We need the rope drum that turns a robot's column, ±150°, with up to 150 N m. Datum is the flat underside of the turntable it hangs from; depths run down from there.

Six M6 screws on a 60 mm circle, the first at 0°, and a 5 mm dowel at 90° on that circle come from above. A bearing ring of 80 mm bore surrounds the drum down to 19 deep. Four 3 mm steel ropes run on a 45 mm radius at depths of 38, 48, 104 and 114, each set to a pull of 1.3 kN at rest. Each ends in a 7 mm ball: at +70° for the outer two, at -70° for the inner two. A small keeper with an M3 screw goes 11° beyond each ball.

A 16 mm screw passes level at 76 deep, its axis 45 from the drum's. Cables pass through the turntable's 40 mm bore. The floor is at 121. Thirty a year.

The torque comes in as 150 / 0.045 = 3.3 kN of rope pull, shared by two ropes. With the 1.3 kN that each is set to, a ball pulls with up to 1.3 + 1.7 = 3.0 kN. On the 13 mm² or so of pocket wall that it bears on, that makes about 230 MPa, which 6061-T6 carries: it yields at 275. Bare aluminium would wear under steel rope, so the turned drum is hard-anodised. The spigot, the dowel's hole and the threads are masked: a layer of 0.05 mm would add 0.05 to the spigot's diameter, and it has only 0.03 of play in the bearing ring.

It turns less than one revolution, so each rope gets a plain ring groove and no helix. The grooves lie in two rims of 93 mm diameter, 20 mm high. Between them the drum narrows to 56 mm, which lets the 16 mm screw pass with 9 mm to spare.

A spigot of 79.97 mm centres the drum in the bearing ring. Its wall is 20 mm thick round a 40 mm bore, enough for M6 threads 13 deep in the middle of it. The bore's lower edge is rounded to 4 mm for the cables.

Each ball sits in a 7.2 mm pocket drilled from the rim, and the keepers' M3 threads are 10 deep. The drum is 119.5 mm high and clears the floor by 1.5.

The part in build123d (millimetres):

```python
"""Base drum. z runs up, and the turntable's underside is at z = 136."""

import math
from build123d import *

def polar(radius, angle):
    return radius * math.cos(math.radians(angle)), radius * math.sin(math.radians(angle))


def circle_of(diameter, count, start=0, centre=(0, 0)):
    return [(centre[0] + x, centre[1] + y) for x, y in (polar(diameter / 2, start + k * 360 / count) for k in range(count))]


def grid(xs, ys):
    return [(x, y) for x in xs for y in ys]


PITCH = {2: 0.4, 3: 0.5, 4: 0.7, 5: 0.8, 6: 1, 8: 1.25, 10: 1.5, 12: 1.75}
LEAD_IN = 0.5
SLIP = 0.03
TIGHT = 0.02  # holes for pressed pins are reamed this much under
HARNESS_D = 40
SLEW_BORE = 80
DRUM_HOLES = circle_of(60, 6)
DRUM_DOWEL = polar(30, 90)
DRUM_R = 45
BASE_ROPE_D = 3
PULL_ROPE_Z, RETURN_ROPE_Z, BALL_D, BALL_ANGLE = (22, 98), (32, 88), 7, 70  # each rope wraps the drum by 10 to 310 degrees and has a swaged ball at both ends
BALL_SEATS, BALL_POCKET = grid([BALL_ANGLE], PULL_ROPE_Z) + grid([-BALL_ANGLE], RETURN_ROPE_Z), (BALL_D + 0.2, 3.4)
BALL_KEEPER_LEAD = 11
DRUM = [(HARNESS_D, 16.5, 4), (93, 16.5), (93, 36.5), (56, 36.5), (56, 83.5), (93, 83.5), (93, 103.5), (SLEW_BORE - SLIP, 103.5), (SLEW_BORE - SLIP, 136), (HARNESS_D, 136)]
LOW = (Align.CENTER, Align.CENTER, Align.MIN)
CUT = Mode.SUBTRACT
UP = (0, 0, 1)
CENTRE = [(0, 0)]


def on(z, points=CENTRE, origin=(0, 0)):
    return [(origin[0] + x, origin[1] + y, z) for x, y in points]


def band(circles, inset=0, z=0):
    """The face inside an outline."""
    rounds = [(Vector(x, y, z), r - inset) for x, y, r in circles]
    runs, edges = [], []
    for (a, ra), (b, rb) in zip(rounds, rounds[1:] + rounds[:1]):
        way = (b - a).normalized().rotate(Axis.Z, math.degrees(math.asin((ra - rb) / (b - a).length)))
        out = Vector(way.Y, -way.X)
        runs.append((a + out * ra, b + out * rb, way))
    for (start, end, way), (onward, _, _) in zip(runs, runs[1:] + runs[:1]):
        edges.append(Edge.make_line(start, end))
        if (onward - end).length > 1e-6:
            edges.append(Edge.make_tangent_arc(end, way, onward))
    return Face(Wire(edges))


def holes(points, d, depth, face=UP):
    """Holes from points on a face that looks the way given."""
    with Locations(*(Plane(p, z_dir=-Vector(face)).location for p in points)):
        Cylinder(d / 2, depth, align=LOW, mode=CUT)


def blind(points, d, depth, drill, drilled, face):
    holes(points, d, depth, face)
    holes(points, drill, drilled, face)
    with Locations(*(Plane(p, z_dir=-Vector(face)).offset(drilled).location for p in points)):
        Cone(drill / 2, 0, 0.3 * drill, align=LOW, mode=CUT)


def tapped(points, size, depth, face=UP):
    """Blind threads, drilled three pitches deeper."""
    blind(points, size, depth, round(size - PITCH[size], 1), depth + 3 * PITCH[size], face)


def reamed(points, d, depth, face=UP):
    blind(points, d, depth, math.ceil(10 * d - 2) / 10, depth + 1, face)


def half_section(profile):
    """A turned profile as a face (x is the radius), with a lead-in on each square outer corner that has room for one."""
    corners = [Vector(p[0] / 2, p[1]) for p in profile]
    outline = []
    for k, here in enumerate(corners):
        before, after = corners[k - 1] - here, corners[(k + 1) % len(corners)] - here
        a, b = before.normalized(), after.normalized()
        outer = b.cross(a).Z > 0
        if len(profile[k]) == 3:
            centre = here + (a + b) * (profile[k][2] / abs(a.cross(b).Z))
            outline.append((centre.X, centre.Y, profile[k][2] * (1 if outer else -1)))
        elif outer and here.X and abs(a.dot(b)) < 0.1 and min(before.length, after.length) >= 2:
            outline += [(p.X, p.Y, 0) for p in (here + a * LEAD_IN, here + b * LEAD_IN)]
        else:
            outline.append((here.X, here.Y, 0))
    return band(outline)


def turned(profile):
    with BuildPart() as blank:
        revolve(Plane.XZ * half_section(profile), Axis.Z)
    return blank.part


def rope_groove(pitch_r, rope, z):
    r = rope / 2 + 0.2
    revolve(Plane.XZ * band([(pitch_r + 0.2, z, r), (pitch_r + 10, z, r)]), Axis.Z, mode=CUT)


def ball_pockets(points, depth, face):
    blind(points, BALL_POCKET[0], depth, BALL_POCKET[0], depth, face)


KEEPER_SEATS = [(angle + math.copysign(BALL_KEEPER_LEAD, angle), z) for angle, z in BALL_SEATS]

rim = DRUM[1][0] / 2
with BuildPart() as drum:
    add(turned(DRUM))
    for angle, z in BALL_SEATS:
        rope_groove(DRUM_R, BASE_ROPE_D, z)
        ball_pockets([(*polar(rim, angle), z)], BALL_POCKET[1], polar(1, angle))
    for angle, z in KEEPER_SEATS:
        tapped([(*polar(rim, angle), z)], 3, 10, polar(1, angle))
    tapped(on(DRUM[-1][1], DRUM_HOLES), 6, 13)
    reamed(on(DRUM[-1][1], [DRUM_DOWEL]), 5 - TIGHT, 8)

result = drum.part
```
